Shuts the cell bay in a toy ball's core and joins cells in pairs. X runs along the axle from the ball's middle, Z up.
- Opening: 45.9 x 13.8 mm, round-ended, centred at Z -19, with a 6.7 mm wide tongue below it to Z -31.35.
- Battery box mouth at X 23.7. Two bars there, at Y ±10.7, are 1.5 mm deep in X and span Z -11.95 to -10.75. The box's wall is cut back to X 20.5 below Z -19, between Y ±16.5, and to X 20.3 under each bar, 4.9 mm wide.
- Captive M2 x 6 screw at Y 0, Z -28: 4 mm head, 1.4 mm waist 3.5 mm long. Its insert starts at X 20.5.
- Two contacts, 0.3 mm thick and 7 mm high (10.4 mm at their middle), at Y ±10.7 on the inner face, with 1.5 mm holes 7.4 mm apart in Z. Pips rise 0.5 mm.
- Plus nubs, 3.8 mm wide, arrive at Y 16.05 and -5.35. A reversed cell must not connect.
- Cells push with 15 N in all; a wheel turns at X 26.5.
- Yearly need: 100,000.

Only one screw is allowed for, so the upper edge has to hold itself. Two tabs, 4 mm wide and 1.4 mm thick, reach under the bars and hook up behind them with 1.3 mm barbs. The door goes in tilted and swings shut onto its screw.

A 1.4 mm ABS plate would bow toward the wheel under 15 N, so a flange, 2.4 mm deep, runs along the lower edge. It tapers by 9 degrees to pass the sill.

The screw's waist floats in a 1.6 mm hole through a 0.9 mm lip. The M2 thread is forced through once and cannot slip back.

Beside each plus position stand two ribs, 7.3 mm apart and 0.5 mm higher than the pip. A nub passes between them, while the flat end of a reversed cell stops short. Moulded studs are heat-staked over the contacts. The mould's cavity half reaches past the plate's edge to form the barbs.

The model, in build123d:

```python
"""Battery door."""

import functools
import math
from build123d import *

DRAFT = 0.7
CELL_PITCH = 10.7
CELL_Z = -19
BAY_X = (-23, 23.7)
BAY_D = 10.8
BAY_WALL = 1.1
BAY_DRAFT = 0.55
CONTACT_T = 0.3
STUD_D = 1.4
BRIDGE_STUDS = 7.4
STUD_HEAD = (2.2, 0.4)
BRIDGE_BAR = 7
GUARD = (3, 1.1, 1)
DOOR_T = 1.4
DOOR_SCREW_Z = -28
DOOR_BOSS_D = 6.4
DOOR_BOSS_X = 20.5
DOOR_LIP = (1.6, 0.9)
DOOR_SEAT_D = 4.3
DOOR_TAB_W = 4
DOOR_TABS = (-CELL_PITCH, CELL_PITCH)
BAR_T = 1.5
BAR_PLAY = 0.1
DOOR_TAB_T = 1.4
DOOR_BARB = 1.3
FLANGE_H, FLANGE_DRAFT = 2.4, 9  # stiffens the door's lower edge, and tapers to swing in over the sill
CELL_YS = [CELL_PITCH * (1.5 - k) for k in range(4)]


def outline(*corners, plane=Plane.XZ):
    """A closed sketch; a corner with a third number is reached by an arc of that radius, bulging left if positive."""
    with BuildSketch(plane) as sketch:
        with BuildLine():
            for a, b in zip(corners, corners[1:] + corners[:1]):
                if len(b) == 3:
                    RadiusArc(a[:2], b[:2], b[2])
                else:
                    Line(a[:2], b)
        make_face()
    return sketch.sketch


def level(z):
    return Plane.XY.offset(z)


def post(d, z0, z1, at=(0, 0), draft=DRAFT):
    """A round boss or core pin, d across at z0 and drafted toward z1."""
    plane = Plane((*at, z0), z_dir=(0, 0, math.copysign(1, z1 - z0)))
    if not draft:
        return Solid.make_cylinder(d / 2, abs(z1 - z0), plane)
    return Solid.make_cone(d / 2, d / 2 - abs(z1 - z0) * math.tan(math.radians(draft)), abs(z1 - z0), plane)


def drafted(sketch, way, length, angle=DRAFT):
    """The sketch drawn out along way, its walls leaning in by angle."""
    with BuildPart() as body:
        extrude(sketch, length, dir=way)
        walls = [face for face in body.faces() if abs(face.normal_at().dot(Vector(way))) < 0.5]
        draft(walls, Plane(sketch.faces()[0].center(), z_dir=way), angle)
    return body.part


def rib(x0, x1, y0, y1, root, tip):
    """A drafted rib that is x0..x1 by y0..y1 at its tip."""
    top = outline((x0, y0), (x1, y0), (x1, y1), (x0, y1), plane=level(tip))
    return drafted(top, (0, 0, math.copysign(1, root - tip)), abs(root - tip), -DRAFT)


MOUTH_R = BAY_D / 2 + BAY_WALL + (BAY_X[1] - BAY_X[0]) * math.tan(math.radians(BAY_DRAFT))
DOOR_TOP = CELL_Z + MOUTH_R - 0.2
BARB_X = BAY_X[1] - BAR_T - BAR_PLAY


def door_section(x, grow):
    with BuildSketch(Plane.YZ.offset(x)) as section:
        with Locations((0, CELL_Z)):
            SlotCenterToCenter(3 * CELL_PITCH, 2 * (DOOR_TOP - CELL_Z + grow))
        with Locations((0, DOOR_SCREW_Z + 1.5)):
            SlotCenterToCenter(3, DOOR_BOSS_D + 2 * grow, rotation=90)
    return section.sketch


def contact_place(x, y, facing):
    """A contact whose face is at x, toward the cells along facing."""
    return Plane((x - facing * CONTACT_T, y, CELL_Z), x_dir=(0, facing, 0), z_dir=(facing, 0, 0)).location


DOOR_BRIDGES = [contact_place(BAY_X[1] - CONTACT_T, y, -1) for y in (CELL_PITCH, -CELL_PITCH)]


def studs(place, span, way, staked):
    """The two studs through a contact, which grow along way in its frame: as moulded, or with their heads staked."""
    root = CONTACT_T * (way < 0)
    over = CONTACT_T + (0 if staked else STUD_HEAD[1] * (STUD_HEAD[0] / STUD_D) ** 2)
    with BuildPart() as pair:
        with GridLocations(0, span, 1, 2):
            add(post(STUD_D, root, root + way * over, draft=0))
            if staked:
                add(post(STUD_HEAD[0], root + way * over, root + way * (over + STUD_HEAD[1]), draft=0))
    return pair.part.moved(place)


def along_x(d, x0, x1, y, z, draft=DRAFT):
    return post(d, x0, x1, (y, z), draft).moved(Plane.YZ.location)


def battery_door(staked):
    x, top, under, back, heel = BAY_X[1], DOOR_TOP, DOOR_TOP - DOOR_TAB_T, BARB_X - DOOR_BARB, DOOR_TAB_T / 2
    with BuildPart() as door:
        extrude(door_section(x, 0), DOOR_T)
        with BuildSketch(Plane.YZ.offset(x), mode=Mode.PRIVATE) as flange:
            with Locations((0, 2 * CELL_Z - top + DOOR_T / 2)):
                Rectangle(3 * CELL_PITCH, DOOR_T)
        add(drafted(flange.sketch, (-1, 0, 0), FLANGE_H, FLANGE_DRAFT))
        add(along_x(DOOR_BOSS_D - 0.2, x, DOOR_BOSS_X, 0, DOOR_SCREW_Z, 12))
        for y in CELL_YS[::2]:
            for side in (1, -1):
                inner = CELL_Z + side * (BRIDGE_BAR / 2 + 0.15)
                add(rib(y - GUARD[0] / 2, y + GUARD[0] / 2, *sorted((inner, inner + side * GUARD[1])), x, x - CONTACT_T - GUARD[2]).moved(Plane.YZ.location))
        for y in DOOR_TABS:
            extrude(outline((x, under), (back + heel, under), (back, under + heel), (back, top + DOOR_BARB), (BARB_X, top + DOOR_BARB), (BARB_X, top), (x, top),
                            plane=Plane.XZ.offset(y)), DOOR_TAB_W / 2, both=True)
        add(along_x(DOOR_SEAT_D, x + DOOR_T, x - 0.1, 0, DOOR_SCREW_Z, 0), mode=Mode.SUBTRACT)
        add([along_x(DOOR_LIP[0], x, DOOR_BOSS_X, 0, DOOR_SCREW_Z, 0), along_x(2.4, x - 0.1 - DOOR_LIP[1], DOOR_BOSS_X, 0, DOOR_SCREW_Z, 0)], mode=Mode.SUBTRACT)
        for place in DOOR_BRIDGES:
            add(studs(place, BRIDGE_STUDS, 1, staked))
    return door.part


@functools.cache
def make_battery_door():
    return battery_door(True)


result = make_battery_door()
```
